Front housing half of a hand-held repeater pipette; it carries the mechanism. Millimetres: x back from the seam, y from the centre, z up from the sole.
- Rear shell: 2.9 screws at y ±22, z 10.3 (from the front) and y ±11.8, z 131 (from the back, clamping the head's legs at x 0.15). Its 6 mm bosses at the lower screws meet this piece at x −2. Its rebate for the seam's lips reaches y ±12.94 and x 1.6, from z 19.8 to 110.2. The head's skirt rests on the rear shell, not on this piece.
- Tip: axis x −1, flange 21 x 2 on z 2, barrel 18; leaf spring 23.4 wide above, roof z 4.85.
- Plunger holder: front x −6.3, runners y ±9.3 to 11.3, stops z 7 and 99; drag pad rubs at x −9.5.
- Rack: 4 wide, front x −7.1.
- Stop sleeve: 10.4 wide, front x −9.1; springs stand on z 101, y ±9.
- Carrier lands on z 101 with 25 N.
- Pawl, 8.4 wide: without the rack, seven flats from z 104.6, pitch 1, crest x −5.1, must block it.
- Dial: axis x −18.5, bore 7.2, hub 11.2 long between the shelf at z 141.2 and the washer at z 152.6, 3.5 screw.
- Alcohol wipes; 5,000 yearly.

Nearly every neighbour is located from this piece, so I put the stops, rails and dial post in one ABS moulding. The dial's height above the carrier's stop then depends on one mould only.

The mould opens to the front. The grip's walls are 2 mm with 1.2° of draft outside, and the rails, ledge and bosses all run along the pull. Only the dial shelf and its 7 mm post need a slide, from above.

One ledge, about 1.9 mm thick, does two jobs: its underside ends the filling travel at z 99 and its top stops the carrier at z 101. Above it, two ribs guide the rack with 0.15 mm of play a side and carry the seven blocking flats. A narrow rib backs the rack against the pawl.

The foot has a stepped groove, wide above for the leaf spring and narrower below for the flange. Lips along the seam, 1.4 mm proud, back the rear shell when a hand squeezes the grip. Nine ribs, 0.5 mm proud, cross the front of the grip.

CAD program (build123d, mm):

```python
"""Front shell."""

from functools import cache
from math import cos, pi, radians, sin, sqrt, tan
from build123d import *

DRAFT, SHELL_DRAFT, WALL, PLAY, CLOSE_PLAY = 0.6, 1.2, 2, 0.2, 0.1
PITCH = 1
TOOTH_DEPTH = 0.6
SETTINGS = 7
GRIP_HALF, GRIP_FRONT, GRIP_REAR, CROWN, FRONT_R, REAR_R = 14, 11.5, 7.5, 1.3, 5, 3
NECK_HALF, NECK_REAR, NECK_SIDE = 21.4, 12.8, 3.3
FLARE_Z, FLARE_H, COVE_R, SHELF_Z, SHELF_R, SHELF_T = 113, 10, 9, 141.2, 26, 2.4
RIBS, RIB_Z, RIB_PITCH, RIB_L, RIB_W, RIB_H = 9, 41.2, 9.2, 20, 0.7, 0.5
FOOT_FRONT, FOOT_HALF, FOOT_H, FOOT_SLOPE = 13, 16.5, 9.8, 12
EAR_Y = 22
EAR_Z = 10.3
EAR_R = 6.5
EAR_FRONT = 6.7
EAR_UP = 48.5
EAR_DOWN = 28
EDGE_R = 1.2
EAR_SEAT = -3.6
EAR_JOINT = -2
EAR_WALL = 1.8
INNER_HALF = GRIP_HALF - WALL
LIP_Z = (20, 110)
LIP_T = 0.9
RAIL_X = -6.5
WINDOW_HALF = 7.8
SCREW_Y = 11.8
SCREW_Z = 131
PILOT = 2.3
CLEAR = 3.2
RECESS = 6.4
BOSS = 6
TIP_X = -1
FLANGE_D = 21
FLANGE_T = 2
BARREL_D = 18
GROOVE_Z, GROOVE_H, ROOF_Z = WALL + FLANGE_T - 0.45, 1.3, 7
LEAF_HALF = 11.7
DIAL_X = -18.5
POST_D = 7
POST_H = 11.4
LEG_X = 0.15
RACK_BACK = -7.1
RACK_CREST = -4.1
RACK_HALF = 2
PAWL_END = 104
SLEEVE_FRONT = -9.1
SLEEVE_HALF = 5.2
PAWL_HALF = 4.2
LOCK_X, LOCK_Z = RACK_CREST - 1, PAWL_END + 0.6
LOCK_TOP = LOCK_Z + SETTINGS * PITCH
HOLDER_Z = 68.5
HOLDER_H = 30.5
RUNNER_Y = (9.3, 11.3)
HOLDER_TOP = HOLDER_Z + HOLDER_H
LEDGE_Z = HOLDER_TOP + WALL  # one ledge of the front shell ends the fill below it and the dosing stroke above it
BASE = (Align.CENTER, Align.CENTER, Align.MIN)


def polar(radius, angle, x=0):
    return (x + radius * cos(radians(angle)), radius * sin(radians(angle)))


def drafted(sketch, amount, angle=DRAFT):
    """The sketch extruded with draft: it narrows on its way, or widens if the angle is negative."""
    solids = []
    for face in sketch.faces():
        way = face.normal_at() * (1 if amount > 0 else -1)
        prism = Solid.extrude(face, way * abs(amount))
        walls = [f for f in prism.faces() if abs(f.normal_at().dot(way)) < 0.5]
        solids.append(prism.draft(walls, Plane(face.center(), z_dir=way), angle))
    return solids


def pull(part, amount, angle=DRAFT, mode=Mode.ADD):
    """Extrudes the part's last sketch with draft."""
    faces, part.pending_faces, part.pending_face_planes = part.pending_faces, [], []
    add(drafted(Sketch(faces), amount, angle), mode=mode)


def rib(tip, root, ys, zs, angle=DRAFT):
    """A rib or pocket along x. Its sizes hold at the tip and it widens toward the root."""
    face = Face.make_rect(ys[1] - ys[0], zs[1] - zs[0], Plane((tip, sum(ys) / 2, sum(zs) / 2), (0, 1, 0), (1, 0, 0)))
    return drafted(face, root - tip, -angle)


def ribs(tip, root, ys, zs, angle=DRAFT):
    """The same on both sides."""
    return rib(tip, root, ys, zs, angle) + rib(tip, root, (-ys[1], -ys[0]), zs, angle)


def pegs(tip, root, d, places, angle=DRAFT):
    """Bosses or holes along x at (y, z), d across at the tip."""
    with BuildSketch(Plane.YZ.offset(tip)) as circles:
        with Locations(places):
            Circle(d / 2)
    return drafted(circles.sketch, root - tip, -angle)


def both(y, z):
    return [(y, z), (-y, z)]


def shell_section(way, z, flare, inset, cove=0):
    """Outline of the front (way -1) or rear (way 1) shell at height z, from the grip (flare 0) to the neck (flare 1). It runs past the seam."""
    grip = (GRIP_HALF, GRIP_REAR, GRIP_REAR) if way > 0 else (GRIP_HALF, GRIP_FRONT - CROWN, GRIP_FRONT)
    neck = (NECK_HALF, NECK_SIDE, NECK_REAR) if way > 0 else (NECK_HALF, NECK_SIDE, GRIP_FRONT + cove)
    half, side, depth = (a + (b - a) * flare for a, b in zip(grip, neck))
    lean = tan(radians(SHELL_DRAFT))
    past, corner = (-4 * way, half + 4 * lean), (side * way, half - side * lean)
    with BuildSketch(Plane.XY.offset(z)) as section:
        with BuildLine():
            Polyline(corner, past, (past[0], -past[1]), (corner[0], -corner[1]))
            if depth > side:
                ThreePointArc((corner[0], -corner[1]), (depth * way, 0), corner)
            else:
                Line((corner[0], -corner[1]), corner)
        make_face()
        fillet([v for v in section.vertices() if v.X * way > 0], REAR_R if way > 0 else FRONT_R)
        if inset:
            offset(amount=-inset, kind=Kind.INTERSECTION)
    return section.sketch.face()


@cache
def trunk(way, inset, z0, z1):
    """Grip and neck of one shell, less an inset, from z0 to z1; the front one always ends at SHELF_Z - WALL, inside the shelf."""
    start, steps = FLARE_Z + 0.4 * inset, [k / 8 for k in range(9)]
    cove_z = SHELF_Z - WALL - COVE_R + 0.3 if way < 0 else z1
    with BuildPart() as body:
        extrude(shell_section(way, z0, 0, inset), start - z0, dir=(0, 0, 1))
        loft([shell_section(way, start + FLARE_H * t, (1 - cos(pi * t)) / 2, inset) for t in steps])
        extrude(shell_section(way, start + FLARE_H, 1, inset), cove_z - start - FLARE_H, dir=(0, 0, 1))
        if way < 0:
            rises = [(COVE_R - 0.3) * sin(1.2 * t) / sin(1.2) for t in steps]
            loft([shell_section(way, cove_z + h, 1, inset, COVE_R + inset - sqrt((COVE_R + inset) ** 2 - h * h)) for h in rises])
    return body.part


def ears(inset=0):
    """Outline of both ears, on the seam."""
    apex = Vector(EAR_Y, EAR_Z) + Vector(polar(EAR_R / sin(radians(EAR_UP + EAR_DOWN) / 2), (EAR_DOWN - EAR_UP) / 2))
    top = (INNER_HALF, apex.Y + (apex.X - INNER_HALF) * tan(radians(EAR_UP)))
    low = (INNER_HALF, apex.Y - (apex.X - INNER_HALF) * tan(radians(EAR_DOWN)))
    with BuildSketch(Plane.YZ) as outline:
        Polygon(low, (apex.X, apex.Y), top, align=None)
        fillet(outline.vertices().sort_by(Axis.X)[-1], EAR_R)
        if inset:
            offset(amount=-inset, kind=Kind.INTERSECTION)
        mirror(about=Plane.YZ)
    return outline.sketch


def sole(way):
    return Plane((0, 0, 0), z_dir=(-way * tan(radians(DRAFT)), 0, 1))


SHELF_UNDERSIDE = Plane((DIAL_X - SHELF_R, 0, SHELF_Z - SHELF_T), z_dir=(tan(radians(0.8)), 0, 1))


def tip_groove(end):
    """The stepped groove for the tip's flange and the flange spring, from x = end to the seam."""
    past = -1 if end > 0 else 1
    return (rib(end, past, (-FLANGE_D / 2 - PLAY, FLANGE_D / 2 + PLAY), (WALL, GROOVE_Z + 0.5))
            + rib(end, past, (-LEAF_HALF - PLAY, LEAF_HALF + PLAY), (GROOVE_Z + 0.05, GROOVE_Z + GROOVE_H)))


def tooth_gaps(crest, first, count, half):
    """Gaps of a ratchet that faces the back, flat flanks up. The top one is open above."""
    with BuildSketch(Plane.XZ) as gaps:
        with Locations([(crest, first + k * PITCH) for k in range(count - 1)]):
            Polygon((-TOOTH_DEPTH, 0), (0.05, 0), (0.05, 0.9 * PITCH), (-TOOTH_DEPTH, 0.1 * PITCH), align=None)
        with Locations((crest - TOOTH_DEPTH, first + (count - 1) * PITCH)):
            Rectangle(1, 2 * PITCH, align=(Align.MIN, Align.MIN))
    return extrude(gaps.sketch, half, both=True, mode=Mode.PRIVATE)


@cache
def front_room():
    """The hollow of the front shell, with its ribs and bosses standing in it"""
    root, rack_bed, rack_side = -GRIP_FRONT - COVE_R, RACK_BACK - CLOSE_PLAY, RACK_HALF + 0.15
    with BuildPart() as room:
        add(trunk(-1, WALL, 0, SHELF_Z))
        add(rib(root, 4, (-NECK_HALF, NECK_HALF), (ROOF_Z + 0.15, SHELF_Z - WALL - 0.3)), mode=Mode.INTERSECT)  # its floor is the holder's bottom stop
        add(drafted(ears(EAR_WALL), EAR_WALL - EAR_FRONT, SHELL_DRAFT))
        add(ribs(WALL - FOOT_FRONT, 1, (INNER_HALF + 1.2, FOOT_HALF - 1.7), (WALL + 0.5, FOOT_H - 1.4)))
        add(ribs(RAIL_X, root, (RUNNER_Y[0], RUNNER_Y[0] + 1.1), (ROOF_Z - 1, LEDGE_Z - 1)), mode=Mode.SUBTRACT)  # rails of the holder
        add(ribs(RAIL_X, root, (SLEEVE_HALF + PLAY, SLEEVE_HALF + 1.4), (LEDGE_Z - 1, SHELF_Z)), mode=Mode.SUBTRACT)  # rails of the sleeve
        add(rib(0, root, (-GRIP_HALF, GRIP_HALF), (HOLDER_TOP + 0.07, LEDGE_Z - 0.05)), mode=Mode.SUBTRACT)  # ledge
        add(rib(rack_bed, 1, (-rack_side, rack_side), (HOLDER_TOP - 1, LEDGE_Z + 1)))
        add(rib(rack_bed, root, (-0.6, 0.6), (LEDGE_Z - 1, LOCK_TOP)), mode=Mode.SUBTRACT)  # backs the rack under the pawl
        add(ribs(LOCK_X, root, (rack_side + 0.03, PAWL_HALF), (LEDGE_Z - 1, LOCK_TOP)), mode=Mode.SUBTRACT)  # guide the rack and carry the lock's teeth
        add(tooth_gaps(LOCK_X, LOCK_Z, SETTINGS, PAWL_HALF + 0.5))
        add(pegs(LEG_X, root, BOSS, both(SCREW_Y, SCREW_Z)), mode=Mode.SUBTRACT)
        add(pegs(EAR_JOINT, root, 2 * EAR_R - 2, both(EAR_Y, EAR_Z)), mode=Mode.SUBTRACT)
        add(rib(SLEEVE_FRONT - PLAY, 1, (-SLEEVE_HALF - 0.1, SLEEVE_HALF + 0.1), (SHELF_Z - 3, SHELF_Z + 0.5)))  # sleeve guide
        add(tip_groove(TIP_X - FLANGE_D / 2))
        add(rib(TIP_X - WINDOW_HALF, 1, (-WINDOW_HALF, WINDOW_HALF), (GROOVE_Z + 0.5, ROOF_Z + 1)))
        with Locations((TIP_X, 0, -1)):
            Cylinder(BARREL_D / 2 + 0.1, WALL + 1.5, align=BASE)
            Box(3, BARREL_D + PLAY, WALL + 1.5, align=(Align.MIN, Align.CENTER, Align.MIN))
    return room.part


with BuildPart() as foot:
    add(rib(-FOOT_FRONT, 0, (-FOOT_HALF, FOOT_HALF), (-3, 2 * FOOT_H), SHELL_DRAFT))
    split(bisect_by=Plane((-FOOT_FRONT, 0, FOOT_H), z_dir=(-tan(radians(FOOT_SLOPE)), 0, 1)), keep=Keep.BOTTOM)
    fillet([e for e in foot.edges() if e.center().X < -1 and e.center().Z > 0], 1.8)
with BuildPart() as body:
    add(drafted(ears(), -EAR_FRONT, SHELL_DRAFT))
    fillet([e for e in body.edges().group_by(Axis.X)[0] if abs(e.center().Y) > GRIP_HALF], EDGE_R)
    lugs, grip = body.part, trunk(-1, 0, -2, SHELF_Z)
    add(grip)
    split(bisect_by=Plane.YZ, keep=Keep.BOTTOM)
    split(bisect_by=sole(-1))
    fillet([e for e in new_edges(lugs, grip, combined=body.part) if e.center().X < -0.1 and 1 < e.center().Z < RIB_Z], EDGE_R)
with BuildPart() as grip_ribs:
    with BuildSketch(Plane.YZ.offset(-GRIP_FRONT - RIB_H - 0.1)):
        with Locations([(0, RIB_Z + k * RIB_PITCH) for k in range(RIBS)]):
            SlotOverall(RIB_L, RIB_W)
    pull(grip_ribs, 2.2, -15)
    with Locations((-RIB_H, 0, 0)):
        add(extrude(shell_section(-1, ROOF_Z, 0, 0), SHELF_Z, dir=(0, 0, 1), mode=Mode.PRIVATE), mode=Mode.INTERSECT)
with BuildPart() as shelf:
    with BuildSketch(Plane.XY.offset(SHELF_Z)):
        with Locations((DIAL_X, 0)):
            Circle(SHELF_R)
        add(shell_section(-1, 0, 1, 0, COVE_R / 2))
    extrude(amount=-4)
    split(bisect_by=SHELF_UNDERSIDE)
    with BuildSketch(Plane.XZ.shift_origin((DIAL_X + 3, 0, SHELF_Z))):  # the rim's lower round fades at the sides
        with BuildLine():
            bowl = ThreePointArc((SHELF_R + 3.3, 0), (SHELF_R + 2.2, -1.7), (SHELF_R - 0.5, -3))
            Polyline(bowl @ 1, (SHELF_R - 0.5, -5), (SHELF_R + 5, -5), (SHELF_R + 5, 0), bowl @ 0)
        make_face()
    revolve(axis=Axis((DIAL_X + 3, 0, 0), (0, 0, 1)), mode=Mode.SUBTRACT)
with BuildPart() as shell:
    add([body.part, foot.part, grip_ribs.part, shelf.part])
    split(bisect_by=Plane.YZ, keep=Keep.BOTTOM)
    split(bisect_by=sole(-1))
    add(front_room(), mode=Mode.SUBTRACT)
    add(ribs(1.4, 0, (INNER_HALF + 0.03, INNER_HALF + LIP_T), LIP_Z))  # lips that back the rear shell against the hand's grip
    add(pegs(LEG_X, -1, BOSS, both(SCREW_Y, SCREW_Z)))
    add(pegs(-6.6, 1, PILOT - 0.1, both(SCREW_Y, SCREW_Z)), mode=Mode.SUBTRACT)
    add(pegs(EAR_SEAT, -EAR_FRONT - 1, RECESS, both(EAR_Y, EAR_Z), 2), mode=Mode.SUBTRACT)
    add(pegs(EAR_SEAT - 1, 0, CLEAR, both(EAR_Y, EAR_Z), 0), mode=Mode.SUBTRACT)
    # Dial post
    with BuildSketch(Plane((DIAL_X, 0, SHELF_Z))):
        Circle(POST_D / 2)
    pull(shell, POST_H)
    with BuildSketch(Plane((DIAL_X, 0, SHELF_Z + POST_H))):
        Circle(1.4)
    pull(shell, -POST_H, mode=Mode.SUBTRACT)

result = shell.part
```
